On top of a welding robot's wrist, a round opening of 38 mm gives access to a pair of greased bevel gears that are shimmed during assembly, and it has to be shut against dust and splashes. The opening lies in a milled face 56 mm wide, between a wall on the left, 23 mm from the opening's centre, and the face's right edge, 24 mm from it. Four M3 threads stand on 36 × 43 mm (43 across the width), their middle 1 mm to the right of the opening's. No load acts on the closure beyond knocks; 300 are needed a year.

A flat lid does it, and it can come off again when the gears need a new shim. I laser cut it from 3 mm mild steel, tumble it and paint it. Thinner sheet would seal too, but this part is exposed to knocks from jigs.

It is 46 mm long and 56 mm wide, with corners of 2 mm. That fills the face and leaves 1 mm to the wall on the left. The land round the opening is 9 mm at the sides, but only 3 mm next to the wall, so the gasket bead has to be laid with care there. Four 3.4 mm holes match the threads, and everything else stays plain.

CAD program (build123d, mm):

```python
"""Wrist cap. The origin is the middle of its underside and of its four holes, 1 mm to the right (+x) of the opening's centre."""

from typing import NamedTuple
from build123d import *

DRAFT = 1.5  # degrees, on cast faces


class Thread(NamedTuple):
    pitch: float
    core: float
    clear: float
    head: float
    key: float


METRIC = {3: Thread(0.5, 2.5, 3.4, 5.5, 2.5), 4: Thread(0.7, 3.3, 4.5, 7, 3), 5: Thread(0.8, 4.2, 5.5, 8.5, 4), 6: Thread(1, 5, 6.6, 10, 5),
          8: Thread(1.25, 6.8, 9, 13, 6), 10: Thread(1.5, 8.5, 11, 16, 8), 12: Thread(1.75, 10.2, 13.5, 18, 10), 16: Thread(2, 14, 18, 24, 14)}


def corners(dx, dy, at=(0, 0)):
    return [(at[0] + u * dx / 2, at[1] + v * dy / 2) for u, v in ((1, 1), (-1, 1), (-1, -1), (1, -1))]


def drafted(sketch, plane, height, draft=DRAFT, edge=0):
    """A sketch drawn out along the plane's normal with draft, its far edges rounded."""
    with BuildPart() as part:
        with BuildSketch(plane):
            add(sketch)
        extrude(amount=height, taper=draft)
        if edge:
            fillet(part.faces().sort_by(Axis(plane.origin, plane.z_dir))[-1 if height > 0 else 0].edges(), edge)
    return part.part


NECK_HALF = 27
CAP = (46, 2 * NECK_HALF + 2)
CAP_T = 3
CAP_PITCH = (36, 43)


def cap_flat():
    with BuildSketch() as sketch:
        RectangleRounded(*CAP, 2)
        with Locations(*corners(*CAP_PITCH)):
            Circle(METRIC[3].clear / 2, mode=Mode.SUBTRACT)
    return sketch.sketch


flat = cap_flat()
t = CAP_T

result = drafted(flat, Plane.XY, t, 0)
```
